- Fills the corner between a cargo drone's fuselage and the rear of its right wing's root.
- Datum: the fuselage's centre plane, on the wing's chord plane, in line with the rear joiner tube. The chord plane is pitched 4.5° nose up.
- The joiner, 13.8 mm in diameter, crosses 12 mm above the datum. The wing is slid on over it, largely out of sight.
- The wing's end face is 150 mm out. Its section there reaches 37 mm up and 6 down at 9 mm aft, 22 and 3 at 104 aft, and ends 210 aft.
- The fuselage's side is about 113 mm out at the datum, 103 at 90 aft and 80 at 190 aft.
- A front fairing meets this part 18 mm ahead of the datum.
- Air loads only; sun and rain.
- 50 a year.

Only air loads act here, but the shape is awkward: a wing section on one side and a curved fuselage on the other. Sintered nylon makes it in one piece, hollow, with walls of 1.1 mm.

The outside starts on the wing's section and swells toward the fuselage, by about 5 mm at the front and 8 mm near the trailing edge, to ease the corner. The inboard edge is cut to the fuselage with 0.15 mm left for glue.

A sleeve with a bore of 14.1 mm surrounds the joiner and leads it through the hollow.

The outer end is closed by a 1.2 mm wall that stops 0.3 mm short of the wing, so the wing isn't held off its seat. The last 5% of the chord is solid, where a hollow would leave a fragile edge. The open inboard side lets the powder out.

CAD program (CadQuery, mm):

```python
"""Starboard rear fairing, in the wing's frame: x to port, y aft, z up from the chord plane. The origin lies 130 ahead of the brief's datum."""

import math
import cadquery as cq

SIDES = (1, -1)
BOND = 0.15  # bond line between a skin and what lies against it
DRAFT = 0.035  # lean of the formed sides
AXIS_Z = 385  # thrust line and parting
FUSELAGE = [(-442, 31, 354, 416, 2, 2), (-430, 48, 342, 425, 2.3, 2.1), (-410, 67, 330, 436, 2.7, 2.3), (-380, 88, 322, 449, 3.2, 2.5),
            (-340, 105, 318, 463, 3.7, 2.7), (-290, 114, 316, 476, 4.1, 3), (-200, 117, 316, 490, 4.4, 3.3), (-110, 117, 316, 495, 4.5, 3.4),
            (50, 116, 316, 495, 4.5, 3.4), (130, 113, 316, 488, 4.5, 3.3), (220, 103, 318, 467, 4.2, 3), (320, 80, 334, 436, 3.2, 2.6),
            (390, 46, 358, 412, 2.4, 2.2), (420, 20, 372, 398, 2, 2)]
INCIDENCE, WING_Z = 4.5, 406
WING = [(150, -218, 340), (525, -125, 330), (925, -86, 292)]  # x, leading edge, trailing edge
ROOT_X = WING[0][0]
WING_FOIL = ((0, 0, 0), (1, 1.9, 1.4), (4, 4, 2.5), (9, 6, 3.1), (16, 7.6, 3.3), (25, 8.7, 3.1), (36, 9, 2.6), (49, 8.3, 1.8),
             (64, 6.6, 1), (81, 3.9, 0.5), (100, 0.26, 0.3))
FAIRING = [(66, 8), (96, 7), (118, 4), (134, 1.2), (ROOT_X - 0.3, 0)]  # x, and how far the root stands out of the wing's section
FAIRING_SPLIT = 112  # two lengths for the printer
REAR_SPAR_AT = (130, 12)
REAR_JOINER = (13.8, 12, 460)  # ground to slide in the spars


def eased(rows, count):
    """Rows at even steps on curves that pass through the given ones and never overshoot them."""
    steps = [math.hypot(b[0] - a[0], max(abs(v - u) for u, v in zip(a[1:4], b[1:4]))) for a, b in zip(rows, rows[1:])]
    rates = [[(v - u) / h for u, v in zip(a, b)] for a, b, h in zip(rows, rows[1:], steps)]
    slopes = [rates[0], *([2 * p * q / (p + q) if p * q > 0 else 0 for p, q in zip(a, b)] for a, b in zip(rates, rates[1:])), rates[-1]]
    out = []
    for i in range(count):
        s, k = i * sum(steps) / (count - 1), 0
        while k < len(steps) - 1 and s > steps[k]:
            s, k = s - steps[k], k + 1
        t, h = s / steps[k], steps[k]
        out.append([(1 + 2 * t) * (1 - t) ** 2 * a + t * (1 - t) ** 2 * h * p + t * t * (3 - 2 * t) * b + t * t * (t - 1) * h * q
                    for a, b, p, q in zip(rows[k], rows[k + 1], slopes[k], slopes[k + 1])])
    return out


def with_slopes(rows):
    """Each row with the rate at which its sizes change along the first column."""
    pairs = [(rows[max(k - 1, 0)], rows[min(k + 1, len(rows) - 1)]) for k in range(len(rows))]
    return [(row, [(v - u) / (b[0] - a[0]) for u, v in zip(a, b)]) for row, (a, b) in zip(rows, pairs)]


def row_at(rows, place):
    """The row at a place along the first column, in a straight line between its neighbours."""
    k = min(max(sum(row[0] <= place for row in rows) - 1, 0), len(rows) - 2)
    a, b = rows[k], rows[k + 1]
    return [u + (v - u) * (place - a[0]) / (b[0] - a[0]) for u, v in zip(a, b)]


def arch(centre, half, reach, power, lean=0.0):
    """Half a superellipse from +x to -x that bulges by the vector reach; its sides lean in for draft."""
    centre, reach = cq.Vector(centre), cq.Vector(reach)
    turns = [k * math.pi / 200 for k in range(201)]
    rise = [math.sin(t) ** (2 / power) if 0 < k < 200 else 0 for k, t in enumerate(turns)]
    fine = [((half - lean * r) * math.copysign(abs(math.cos(t)) ** (2 / power), math.cos(t)), r * reach.Length) for t, r in zip(turns, rise)]
    run = [0]
    for a, b in zip(fine, fine[1:]):
        run.append(run[-1] + math.dist(a, b))
    spots = [row_at([(s, *p) for s, p in zip(run, fine)], run[-1] * k / 16) for k in range(17)]
    points = [centre + cq.Vector(x, 0, 0) + reach.normalized() * r for _, x, r in spots]
    ways = [(cq.Vector(-lean, 0, 0) + reach * way).normalized() * (run[-1] / 16) for way in (1, -1)]
    return cq.Edge.makeSpline(points, tangents=ways, parameters=list(range(17)), scale=False)


def hull_wire(row, slopes, inset):
    """A section of the fuselage."""
    y, half, flare = row[0], row[1], math.hypot(1, slopes[1])
    edges = []
    for way in SIDES:
        i = 2 + (way > 0)
        high = row[i] - way * inset * math.hypot(1, slopes[i]) - AXIS_Z
        edges.append(arch((0, y, AXIS_Z), half - inset * flare, (0, 0, high), row[i + 2], DRAFT * flare * abs(high)))
    return cq.Wire.assembleEdges(edges)


HULL_ROWS = with_slopes(eased(FUSELAGE, 40))


def hull(inset=0.0):
    return cq.Workplane(obj=cq.Solid.makeLoft([hull_wire(row, slopes, inset) for row, slopes in HULL_ROWS]))


def foil_curve(foil, side):
    """One side of a section of chord 1, whose parameter is the root of the place along the chord."""
    i = 1 if side > 0 else 2
    ways = [cq.Vector(0, foil[1][i] / 10), cq.Vector(2, 2.1 * (foil[-1][i] - foil[-2][i]) / (foil[-1][0] - foil[-2][0]))]
    return cq.Edge.makeSpline([cq.Vector(row[0] / 100, row[i] / 100) for row in foil], tangents=ways,
                              parameters=[math.sqrt(row[0] / 100) for row in foil], scale=False)


WING_CURVES = {side: foil_curve(WING_FOIL, side) for side in SIDES}


def foil_point(x, front, back, side, share, inset=0.0):
    """The point on one side of the section at x, at a share of its chord, set in by inset."""
    at = WING_CURVES[side].positionAt(math.sqrt(share), mode="parameter")
    way = WING_CURVES[side].tangentAt(math.sqrt(share), mode="parameter")
    chord = back - front
    return cq.Vector(x, front + at.x * chord + way.y * inset, side * (at.y * chord - way.x * inset) if share else 0)


def foil_wire(x, front, back, inset=0.0, last=1.0):
    """A section at x up to a share of its chord."""
    above, below = ([foil_point(x, front, back, way, last * (k / 16) ** 2, inset) for k in range(17)] for way in SIDES)
    points = above[::-1] + below[1:]
    line = cq.Edge.makeSpline(points, parameters=list(range(len(points))))
    return cq.Wire.assembleEdges([line, cq.Edge.makeLine(points[-1], points[0])])


def fairing_loft(inset, last, short):
    """The root's shape, set in by inset, up to a share of the chord and short of the root face."""
    wires = []
    for x, grow in eased(FAIRING, 7):
        _, front, back = row_at(WING, max(x, 100))
        wires.append(foil_wire(min(x, face - short), front, back, inset - grow, last))
    return cq.Workplane(obj=cq.Solid.makeLoft(wires))


def spanwise(d, at, x0, x1):
    """A cylinder along x through the point (y, z)."""
    return cq.Workplane("YZ", origin=(x0, *at)).circle(d / 2).extrude(x1 - x0)


face = FAIRING[-1][0]

# The port wing's root, in the wing's frame: a hollow fillet with a sleeve for the joiner, cut to the fuselage
fairing = (
    fairing_loft(0, 1, 0)
    .cut(fairing_loft(1.1, 0.95, 1.2))
    .union(spanwise(REAR_JOINER[0] + 4, REAR_SPAR_AT, 90, face))
    .cut(spanwise(REAR_JOINER[0] + 0.3, REAR_SPAR_AT, 80, face))
    .cut(hull(-BOND).translate((0, 0, -WING_Z)).rotate((0, 0, 0), (1, 0, 0), INCIDENCE))
)

rear = cq.Workplane("XY", origin=(0, FAIRING_SPLIT + 0.05, -60)).box(200, 300, 160, centered=False)

result = fairing.intersect(rear).mirror("YZ")
```
